- Front half of a toy robot's left forearm. A child bends it at the elbow and it should stay there.
- Datum: elbow axis, on the seam; x toward the hand, y outward, z back. The back half closes on it at z 0.
- Upper arm: ends in a round tongue, radius 4.3, 5.2 thick, with a 3.2 mm hole. A tooth 2 wide on the tongue reaches x 6.3 when the arm is straight. Inside the hole sits an O-ring, 3 x 1, in a groove 4.6 across. The arm's body ends at x -1.4, and on both sides of the tongue it is hollowed to radius 4.85 round the elbow axis.
- Movement: 42° toward the head and 2° outward, then a firm stop.
- Back half: 3.0 mm bore on the elbow axis up to z 4.7; one 2.2 x 8 screw at (25.4, 0), head at z 3.4.
- Hand, soft: wrist 4 wide (y -1 to 3) and 3 thick, with a 4.7 mm eye round that screw; palm starts near x 32.
- Dropped and pulled by children, indoors. 200,000 a year.

The elbow should need no parts beyond the ring, so its pin is moulded on this half. It is about 3 mm thick, runs through the tongue and ends in the back half, held at both ends. In the 4.6 mm groove it leaves 0.8 mm for a 1 mm cord, and that squeeze gives the friction.

Inside, a fan-shaped room lets the tooth sweep its 44 degrees. On the inner side I leave solid plastic next to the tooth, and this is the outward stop.

One screw does two jobs. Its boss, 4.5 mm across, passes through the hand's eye and 0.6 mm into the back half, so closing the forearm also holds the hand. The screw hole stops 1.5 mm short of the outside.

The shape is a faceted gauntlet, 8 mm deep in this half, with a guard that runs on along the inner side of the hand. Injection-moulded ABS, with walls 1.5 mm thick, stands the drops, and all recesses open straight, toward the seam or away from it. Three places are solid and thicker: the disc that carries the pin, 3.4 mm, and the stop and the guard's tip, nearly 4 mm. They set the cooling time and can sink on the outside. The gate therefore goes at the elbow, where most of the thick plastic lies; the guard's tip may still sink a little.

The model, in CadQuery:

```python
"""Left forearm front."""

import math
import cadquery as cq


def polar(r, degrees, about=(0, 0)):
    return about[0] + r * math.cos(math.radians(degrees)), about[1] + r * math.sin(math.radians(degrees))


THIN = 1.5  # walls
DRAFT = 1.5
CORE_DRAFT = 0.7  # bosses, ribs and bores
PLAY = 0.2  # running fits
SLIP = 0.1  # located fits
LINE_W, LINE_DEPTH = 0.7, 0.45  # panel lines
PILOT_D, BOSS_D, SPIGOT_H = 1.65, 4.6, 0.8
WELL_TUBE_D = 8
ELBOW_SWING = (-42, 2)  # degrees, toward the head and outward
TONGUE_R = 4.3
TONGUE_Z = 2.6
ELBOW_PEG_D = 3
ELBOW_R, ELBOW_Z = 4.6, 6.2
ELBOW_TOOTH_R, ELBOW_TOOTH_W = 6.3, 2
FOREARM = [(2.6, -6.1, 6.1, -4.4, 4.4, 3.4, 5.4), (10.6, -8.3, 8.5, -3.7, 3.7, 3.6, 8), (29.4, -8.3, 8.1, -3.7, 3.7, 3.6, 8),
           (32, -8, 5.6, -3.7, 2.6, 3.4, 7.2), (41.2, -4.4, 1, -3.2, 0, 2.4, 3.6)]
CUFF_X, GUARD_ARC = 32, [(31.6, 0), (35.2, -2.3), (42, -2.9)]
WRIST_SCREW_X, CUFF_LINE_X, FOREARM_DIMPLE = 25.4, 21.6, (21.5, -4.9)
PALM = [(34.7, 1, 2.2), (43, 0.4, 1.6)]
WRIST_W = 4
WRIST_T = 3


def ruled_loft(wires):
    return cq.Workplane(obj=cq.Solid.makeLoft(wires, True))


def block(x0, y0, x1, y1, z0, z1, draft=CORE_DRAFT):
    """A rib, or the room of a notch, narrower at z1."""
    (x0, x1), (y0, y1), lean = sorted((x0, x1)), sorted((y0, y1)), abs(z1 - z0) * math.tan(math.radians(draft))
    return ruled_loft([
        cq.Wire.makePolygon(
            [cq.Vector(x0 + k, y0 + k, z), cq.Vector(x1 - k, y0 + k, z), cq.Vector(x1 - k, y1 - k, z), cq.Vector(x0 + k, y1 - k, z)],
            close=True,
        )
        for k, z in ((0, z0), (lean, z1))
    ])


def turned(profile, at=(0, 0)):
    """A profile of (r, z) revolved about z."""
    return (
        cq.Workplane("XZ")
        .polyline(profile)
        .close()
        .revolve(360, (0, 0, 0), (0, 1, 0))
        .rotate((0, 0, 0), (0, 0, 1), 97)
        .translate((*at, 0))
    )


def post(at, d, z0, z1, draft=CORE_DRAFT, lead=0.0):
    """A boss, peg or hole that is d across at z1 and wider at z0; lead chamfers a peg's tip."""
    root, way = d / 2 + abs(z1 - z0) * math.tan(math.radians(draft)), math.copysign(lead, z1 - z0)
    tip = [(d / 2, z1 - way), (d / 2 - lead, z1)] if lead else [(d / 2, z1)]
    return turned([(0, z0), (root, z0), *tip, (0, z1)], at)


def bore(at, d, z0, z1, lead=0.3, draft=CORE_DRAFT):
    """A seat that is d across at z1, entered at z0 through a chamfer; short ones are straight."""
    way, mouth = math.copysign(lead, z1 - z0), d / 2 + (abs(z1 - z0) > 3) * (abs(z1 - z0) - lead) * math.tan(math.radians(draft))
    return turned([(0, z0), (mouth + lead, z0), (mouth, z0 + way), (d / 2, z1), (0, z1)], at)


def line_cutter(points, z0, z1):
    """A wall as wide as a panel line, along an arc; it widens toward z1."""
    path = cq.Edge.makeThreePointArc(*[cq.Vector(x, y, 0) for x, y in points])

    def across(t, half):
        return (path.positionAt(t) + path.tangentAt(t).cross(cq.Vector(0, 0, half))).toTuple()[:2]

    def edge(half, z):
        return (
            cq.Workplane("XY", origin=(0, 0, z))
            .moveTo(*across(0, half))
            .threePointArc(across(0.5, half), across(1, half))
            .lineTo(*across(1, -half))
            .threePointArc(across(0.5, -half), across(0, -half))
            .close()
            .val()
        )

    half = LINE_W / 2 - 0.05
    return ruled_loft([edge(half, z0), edge(half + abs(z1 - z0) * math.tan(math.radians(1)), z1)])


def hand_room(inset):
    """What the cuff and the guard leave free for the hand."""
    def edge(z, grow):
        (x0, y0), (x1, y1), (x2, y2) = GUARD_ARC
        return (
            cq.Workplane("XY", origin=(0, 0, z))
            .moveTo(CUFF_X - grow, 12)
            .lineTo(CUFF_X - grow - 0.2, 3)
            .lineTo(x0 - grow, y0 - grow / 3)
            .threePointArc((x1 - grow / 3, y1 - grow), (x2, y2 - grow))
            .lineTo(x2, 12)
            .close()
            .val()
        )

    return ruled_loft([edge(2, inset - 0.2), edge(-10, inset + 0.2)])


def forearm_body(inset=0.0):
    """The faceted gauntlet of the left arm; its room ends partway along the guard."""
    rows = [*FOREARM[:-1], [a + (b - a) * 0.45 for a, b in zip(*FOREARM[-2:])]] if inset > 1 else FOREARM
    sections, past = [], 0.5 * bool(inset)
    for x, inner, outer, flat0, flat1, low, high in rows:
        lean, k, low, high = low * math.tan(math.radians(DRAFT)), min(0.4 * inset, (flat1 - flat0) / 3), low - 0.4 * inset, high - inset
        corners = [(inner + inset, -past), (outer - inset, -past), (outer - inset - lean, low), (flat1 - k, high), (flat0 + k, high), (inner + inset + lean, low)]
        end = (x == rows[0][0]) - (x == rows[-1][0])
        sections.append(cq.Wire.makePolygon([cq.Vector(x + end * (inset + z / 30), y, -z) for y, z in corners], close=True))
    return ruled_loft(sections).cut(hand_room(inset))


def elbow_fan(depth):
    """Room for the sweep of the upper arm's stop."""
    def flank(swing, way, x):
        return polar(way * ELBOW_TOOTH_W / 2, 90 - swing, polar(x, -swing))

    (bent, straight), reach = ELBOW_SWING, ELBOW_TOOTH_R + 0.4
    return (
        cq.Workplane("XY")
        .moveTo(*flank(straight, -1, 0))
        .lineTo(*flank(straight, -1, reach))
        .threePointArc(polar(reach + SLIP, -(bent + straight) / 2), flank(bent, 1, reach))
        .lineTo(*flank(bent, 1, 0))
        .close()
        .extrude(-depth)
    )


screw, top, seat, cheek = (WRIST_SCREW_X, 0), -10, WRIST_T / 2 + SLIP / 2, TONGUE_Z + PLAY

panel_line = line_cutter(
    [(CUFF_LINE_X, FOREARM_DIMPLE[1]), (CUFF_LINE_X + 0.2, 3), (CUFF_LINE_X + 1.2, 10)], 1, top
).cut(forearm_body(LINE_DEPTH))
dimple = cq.Workplane("XY").sphere(1.3).translate((*FOREARM_DIMPLE, -7.7))
elbow_boss = post((0, 0), 2 * ELBOW_R - 0.1, -cheek, -ELBOW_Z, 1).faces("<Z").edges().fillet(0.7)

stop = block(0, -10, ELBOW_TOOTH_R + 0.2, -0.7, top, 1)
room = forearm_body(THIN).cut(post(screw, WELL_TUBE_D - 1.6, top, -seat)).cut(stop)

arm = forearm_body().cut(panel_line).cut(dimple).union(elbow_boss).cut(room)

# Room for the tongue of the upper arm and the sweep of its stop, and for the wrist
arm = (
    arm.cut(post((0, 0), 2 * (TONGUE_R + 0.3), 1, -cheek, 1))
    .cut(elbow_fan(cheek))
    .cut(block(WRIST_SCREW_X, PALM[0][1] - WRIST_W / 2 - SLIP, CUFF_X + 1, PALM[0][1] + WRIST_W / 2 + SLIP, 1, -seat))
)

arm = (
    arm.union(post(screw, BOSS_D - SLIP, -seat - 1, seat + SPIGOT_H - 0.2, lead=0.3))
    .cut(bore(screw, PILOT_D, seat + SPIGOT_H - 0.2, THIN - FOREARM[1][6]))
    .union(post((0, 0), ELBOW_PEG_D - SLIP, -cheek - 1, ELBOW_Z - THIN - PLAY, 0.6, 0.4))  # elbow pin
)

result = arm
```
